At each end of the window cleaning robot a housing must hold two spray nozzles and feed them. Datum: the middle of the housing wall's lower edge, on its outer face; y up along the wall, z outward. The wall leans in 6.5° from upright.

- Wall: 2.4 thick, with an opening that is free at the bottom, 80.8 wide there and 64 wide at y 25.6, upper corners R5, plus 0.2 play. Below lies the chassis top, level. A rib on it, 2.5 high and 56.8 long, with its middle at x 0, stands right behind z -13.8 and keeps the housing from moving inward.
- Nozzles: 7.6 across, 5 long, glued by a tapered peg, 5.8 across with a flat 2.3 from its middle, that stands 27° off the nozzle's axis. The spray should point about 23° down toward the glass and 19° outward on each side. Nothing may stand proud of the robot's outline.
- Behind: a cap with the water inlet, 32 x 17.8, middle at y 15.4, sits at z -13.8 and is welded on.

Water at 2 bar, 3 if a nozzle blocks. 100,000 a year.

The nozzles must look out without standing out, so they sit in a scoop 6 mm deep. Its floor ramps at 27° and its sides open at 45°, leaving the mist a free way. The back wall overhangs by 10°. With the nozzles' own 27° slant, turned 42° outward from straight down, this gives the aim asked for. The inside corners are blended with R5, which sheds water and dirt.

Behind that wall is the water room, 28.4 x 14.2 mm inside with 1.8 mm walls. At 3 bar the cap is pushed with 121 N, which the weld all round it carries.

The nozzle seats go right through the back wall and taper by 29°. That is more than the wall's 10° tilt, so the mould forms them in its own line of draw and nothing is drilled. Their flats set each nozzle's direction.

A flange that reaches 1.8 mm past the opening's edge lies behind the wall, and two feet stand on the chassis. One injection moulding in grey ABS, which welds and glues well.

The model, in CadQuery:

```python
"""Spray head."""

from math import atan2, cos, degrees, hypot, radians, sin, sqrt, tan
import cadquery as cq

DRAFT = 1
RIB_DRAFT = 0.5
WALL = 2.4
RIB = 1.4
LEAN = 6.5
HEAD_BASE, HEAD_TOP, HEAD_H, HEAD_R, HEAD_WALL = 40.4, 32, 25.6, 5, 1.8
HEAD_RIM, HEAD_SILL, HEAD_EDGE = 1.3, 2.2, 0.8  # the frame round the recess, and the round of its edge
RECESS_DEEP, RECESS_TILT, RECESS_BLEND = 6, 10, 5  # its back wall, where the nozzles stand, overhangs a little
RECESS_RAMP, RECESS_FLARE, RECESS_ROOF = 27, 45, 6  # floor, sides and roof close in toward the back by these angles
HEAD_FLANGE, HEAD_BACK, HEAD_FOOT_X = 2, -13.8, 24
ROOM_HALF, ROOM_H, CAP_Y = 16, 17.8, 15.4  # water room behind the nozzles
NOZZLE_X, NOZZLE_Y, NOZZLE_SPLAY = 8.5, 16.2, 42
PEG_D = 5.8
PEG_FLAT = 2.3
PEG_TAPER = 29
GLUE_GAP = 0.03


def polar(r, angle):
    return r * cos(radians(angle)), r * sin(radians(angle))


BACK_WALL = cq.Location((0, NOZZLE_Y, -RECESS_DEEP), (RECESS_TILT, 0, 0))
NOZZLES = [BACK_WALL * cq.Location((s * NOZZLE_X, 0, 0), (0, 0, s * NOZZLE_SPLAY - 90)) for s in (1, -1)]


def lean(high, angle=DRAFT):
    return high * tan(radians(angle))


def beyond(origin, normal, offset=0):
    """A large block on the side of a plane that its normal points to."""
    x, y, _ = normal
    plane = cq.Plane(origin, (-y, x, 0), normal)
    return cq.Workplane(plane).workplane(offset=offset).rect(400, 400).extrude(200)


def head_plate(root, tip, grow=0):
    """The trapezoid of a spray head, grown on its three upper sides, from root to tip."""
    slant = (HEAD_BASE - HEAD_TOP) / HEAD_H
    low = HEAD_BASE + grow * hypot(1, slant)
    high = low - slant * (HEAD_H + grow)
    return (
        cq.Workplane("XY", origin=(0, 0, root))
        .polyline([(-low, 0), (low, 0), (high, HEAD_H + grow), (-high, HEAD_H + grow)])
        .close()
        .extrude(tip - root)
        .edges("|Z and >Y")
        .fillet(HEAD_R + grow)
    )


def recess(grow=0):
    """The scoop in a spray head: ramp, flared sides, roof and back wall, all blended; with grow, a larger one round it."""
    slant = degrees(atan2(HEAD_BASE - HEAD_TOP, HEAD_H))
    walls = [
        ((0, HEAD_SILL, 0), (0, *polar(1, RECESS_RAMP))),
        ((0, HEAD_H - HEAD_RIM, 0), (0, *polar(1, 180 - RECESS_ROOF))),
        ((0, NOZZLE_Y, -RECESS_DEEP), (0, *polar(1, 90 + RECESS_TILT))),
    ]
    inward, outward = polar(1, RECESS_FLARE)
    walls += [
        ((s * (HEAD_BASE - HEAD_RIM), 0, 0), (*polar(inward, 270 - s * (90 - slant)), outward)) for s in (-1, 1)
    ]
    scoop = cq.Workplane("XY", origin=(0, HEAD_H / 2, RECESS_BLEND)).rect(4 * HEAD_BASE, 4 * HEAD_H).extrude(-HEAD_H)
    for origin, normal in walls:
        scoop = scoop.intersect(beyond(origin, normal, -grow))
    return scoop.edges("not >Z").fillet(RECESS_BLEND + grow)


def nozzle_seat(place):
    """A round with a flat, sunk into the back wall; its taper lets both moulds open."""
    r, flat = PEG_D / 2 + GLUE_GAP, PEG_FLAT + GLUE_GAP
    half = sqrt(r**2 - flat**2)
    return (
        cq.Workplane(cq.Plane(place))
        .moveTo(flat, -half)
        .threePointArc((-r, 0), (flat, half))
        .close()
        .extrude(-HEAD_WALL, taper=PEG_TAPER)
    )


def water_room(root, tip, inset=0):
    outline = cq.Sketch().rect(2 * (ROOM_HALF - inset), ROOM_H - 2 * inset).vertices().fillet(3 - inset)
    return cq.Workplane("XY", origin=(0, CAP_Y, root)).placeSketch(outline).extrude(tip - root, taper=DRAFT)


back = -WALL - HEAD_WALL
dish = recess(HEAD_WALL).intersect(
    cq.Workplane("XY", origin=(0, 0, back)).rect(400, 400).extrude(-200)
)

# the room's edge along the dish is rounded
room = water_room(HEAD_BACK, back, HEAD_WALL).cut(dish)
room = (
    room.edges()
    .filter(lambda e: e.Center().z > HEAD_BACK + 4.4)
    .filter(lambda e: abs(e.Center().x) > 1 or abs(e.Center().y - CAP_Y) > 6.5)
    .fillet(HEAD_WALL / 2)
)

# they stand on the chassis, against its rib
feet = (
    cq.Workplane("XY", origin=(0, 0, back))
    .pushPoints([(s * HEAD_FOOT_X, 0) for s in (-1, 1)])
    .rect(RIB + 0.2, 2 * CAP_Y)
    .extrude(HEAD_BACK - back, taper=RIB_DRAFT)
    .cut(beyond((0, HEAD_SILL + 2, HEAD_BACK), (0, 1, -1.5)))
)

head = head_plate(0, -WALL)  # fills the opening of the wall
head = head.union(head_plate(-WALL, back, HEAD_FLANGE))  # lies behind the shell's wall
head = head.union(dish)
root_edges = head.faces("-Z").val().innerWires()[0].Edges()
head = head.newObject(root_edges).fillet(HEAD_WALL / 2)
head = head.union(water_room(back, HEAD_BACK, -lean(back - HEAD_BACK)))
head = head.union(feet)
head = head.intersect(beyond((0, 0, 0), (0, *polar(1, LEAN))))  # the top of the chassis, seen from a spray head

head = head.cut(recess()).cut(room)
for place in NOZZLES:
    head = head.cut(nozzle_seat(place))

# the lower corners are cored out
cores = (
    cq.Workplane("XY", origin=(0, 0, back))
    .pushPoints([(s * (HEAD_BASE - 3), HEAD_SILL + 1) for s in (-1, 1)])
    .circle(2.6 / 2)
    .extrude(-HEAD_WALL - back)
)
head = head.cut(cores)
rim_edges = head.faces(">Z").val().innerWires()[0].Edges()
head = head.newObject(rim_edges).fillet(HEAD_EDGE)

result = head
```
